The battery of a powered ankle is swapped between walking trials, and this lid closes its case. Origin: middle of the seam, mm; x back, y up, z left.

- Seam outline: x ±24.5, z ±41.5, front corners bevelled 3 × 1.5, rear corners rounded 7. Between its corners the front runs out to a blunt point at x −26, z 0. The case's lip stands 2 high, 2.5 inside the outline. It is cut away on a circle of 8.4 diameter round x −21.3, z 0.
- Under the rear seam the case has a rim 2 deep, its inner edge at x 21.1. It is free for a catch around z 9.
- One M3 thread in the case at x −21.3, z 0, starting at the seam.
- The battery's top is at y 30, z 9. A foam pad, 30 × 40 × 4, goes over it and should be squeezed by about a quarter.
- The power switch snaps into a 15 mm hole in a 2.5 mm wall, on the right flank at y 15. The case's raised panel there is 28 wide, its face at z −42.

The lid must come off without force on the wearer's leg. Ten a year.

One screw and one hook hold the lid, so a battery change takes a single key. The hook sits at the rear, 16 mm wide, and reaches about 0.9 mm under the case's rim. It slopes on both sides: pressing snaps it in and a plain pull frees it.

The screw is at the front, in a post that runs down to the seam. Tightening it loads the post and not the 2 mm shell.

The roof's underside is at 33 mm, 3 mm over the battery, so the 4 mm pad is squeezed by a quarter and keeps the pack from rattling.

The switch sits in an arched recess, 1.5 mm deep, which leaves less of it standing out. A collar behind it brings the wall to the 2.5 mm that the snap needs. A slot near the top lets warm air out.

All this is one sintered PA12 piece, with no mould to pay for.

The part in CadQuery (millimetres):

```python
"""Battery lid."""

import math
import cadquery as cq

CASE_FLOOR = -49
LID_TOP = 38
CASE_WALL = 2
CASE_ROWS = [(CASE_FLOOR, -20.7, 24.5, 38.8, 20, 7.75), (-26, -22.5, 25, 40.8, 17, 6.5), (0, -24.5, 24.5, 41.5, 3, 1.5)]
LID_ROWS = [CASE_ROWS[-1], (33, -23.5, 20, 39.5, 3, 1.5), (36, -22.5, 18.5, 37.5, 3, 1.5), (LID_TOP, -22, 15, 22, 3, 1.5)]
LID_SCREW_X, LID_SCREW_SEAT = -21.3, 36
BATTERY_Z = 9
LID_SLOT_Y = 30
LID_SLOT_Z = (11, 35)
PANEL_HALF = 14
SWITCH_Y, PANEL_Z, SWITCH_Z, SWITCH_WALL = 15, -42, -40.5, 2.5


def polar(radius, degrees, about=(0, 0)):
    return about[0] + radius * math.cos(math.radians(degrees)), about[1] + radius * math.sin(math.radians(degrees))


def runs(rings):
    """The straight runs from each ring to the next: start, end and heading."""
    found = []
    for (x0, y0, r0), (x1, y1, r1) in zip(rings, rings[1:] + rings[:1]):
        heading = math.degrees(math.atan2(y1 - y0, x1 - x0) - math.asin((r1 - r0) / math.hypot(x1 - x0, y1 - y0)))
        found.append((polar(r0, heading - 90, (x0, y0)), polar(r1, heading - 90, (x1, y1)), heading))
    return found


def wrap_angle(radius, arrives, leaves):
    return (leaves - arrives) % 360 if radius > 0 else -((arrives - leaves) % 360)


def outline(plane, offset, rings):
    """A line drawn taut round the rings; a radius of 0 is a corner."""
    straight = runs(rings)
    line = cq.Workplane(plane).workplane(offset=offset).moveTo(*straight[-1][1])
    for k, (x, y, r) in enumerate(rings):
        arrives, (start, end, leaves) = straight[k - 1][2], straight[k]
        if r:
            line = line.threePointArc(polar(r, arrives - 90 + wrap_angle(r, arrives, leaves) / 2, (x, y)), start)
        line = line.lineTo(*end)
    return line.close()


def rounded(corners):
    """The rings in the corners (x, y, radius) of a polygon."""
    rings = []
    for k, (x, y, radius) in enumerate(corners):
        here = cq.Vector(x, y)
        back, on = ((cq.Vector(*other[:2]) - here).normalized() for other in (corners[k - 1], corners[(k + 1) % len(corners)]))
        turn = on.cross(back).z
        centre = here + (back + on) * (radius / abs(turn))
        rings.append((centre.x, centre.y, math.copysign(radius, turn)))
    return rings


def case_section(row, inset=0):
    height, front, rear, half, along, across = row
    front, rear, half = front + inset, rear - inset, half - inset
    flank = [(half - across, front, 1.5), (half, front + along, 1.5), (half, rear, 7 - inset)]
    return outline("ZX", height, rounded([(0, front - 1.5, 60), *flank, *[(-z, x, r) for z, x, r in flank[::-1]]]))


def case_body(rows, inset=0):
    return cq.Workplane(obj=cq.Solid.makeLoft([case_section(row, inset).val() for row in rows], True))


# switch panel
panel = outline("XY", PANEL_Z, [(-PANEL_HALF, 0, 0), (PANEL_HALF, 0, 0), (0, SWITCH_Y, 13)]).extrude(3.5)
lid = case_body(LID_ROWS).union(panel).cut(case_body(LID_ROWS[:2], CASE_WALL))

# screw post
lid = lid.union(cq.Workplane("ZX").moveTo(0, LID_SCREW_X).circle(6.6 / 2).extrude(LID_SCREW_SEAT))
lid = lid.cut(cq.Workplane("ZX").moveTo(0, LID_SCREW_X).circle(3.6 / 2).extrude(LID_SCREW_SEAT))
lid = lid.cut(
    cq.Workplane("ZX", origin=(0, LID_SCREW_SEAT, 0))
    .moveTo(0, LID_SCREW_X - 3)
    .slot2D(6 + 6.2, 6.2, 90)
    .extrude(LID_TOP - LID_SCREW_SEAT)
)

# vent
vent = cq.Workplane().box(13, 3, LID_SLOT_Z[1] - LID_SLOT_Z[0], centered=False).edges("|X").fillet(1.4)
lid = lid.cut(vent.translate((12, LID_SLOT_Y - 1.5, LID_SLOT_Z[0])))

# notch in the front edge
notch = cq.Workplane().box(4.5, 5.5, 42 - LID_SLOT_Z[0], centered=False).edges("|X").fillet(1)
lid = lid.cut(notch.translate((-26, LID_TOP - 3.5, LID_SLOT_Z[0])))

# The hook under the rear rim slopes both ways, so that a pull frees it
hook = (
    cq.Workplane("XY", origin=(0, 0, BATTERY_Z - 8))
    .polyline([(19.5, -6.5), (20.6, -6.5), (22, -3.7), (22, -3.2), (20.8, -1.6), (20.8, 9), (21.8, 9), (20.5, 22), (19.5, 22)])
    .close()
    .extrude(16)
)
lid = lid.union(hook)

# switch seat
lid = lid.union(
    cq.Workplane("XY", origin=(0, SWITCH_Y, PANEL_Z + 1)).circle(20 / 2).extrude(SWITCH_Z + SWITCH_WALL - PANEL_Z - 1)
)
lid = lid.cut(outline("XY", PANEL_Z, [(-11, 6, 0.5), (11, 6, 0.5), (0, SWITCH_Y, 11)]).extrude(SWITCH_Z - PANEL_Z))  # arched recess
lid = lid.cut(cq.Workplane("XY", origin=(0, SWITCH_Y, PANEL_Z)).circle(15.3 / 2).extrude(6))

result = lid
```
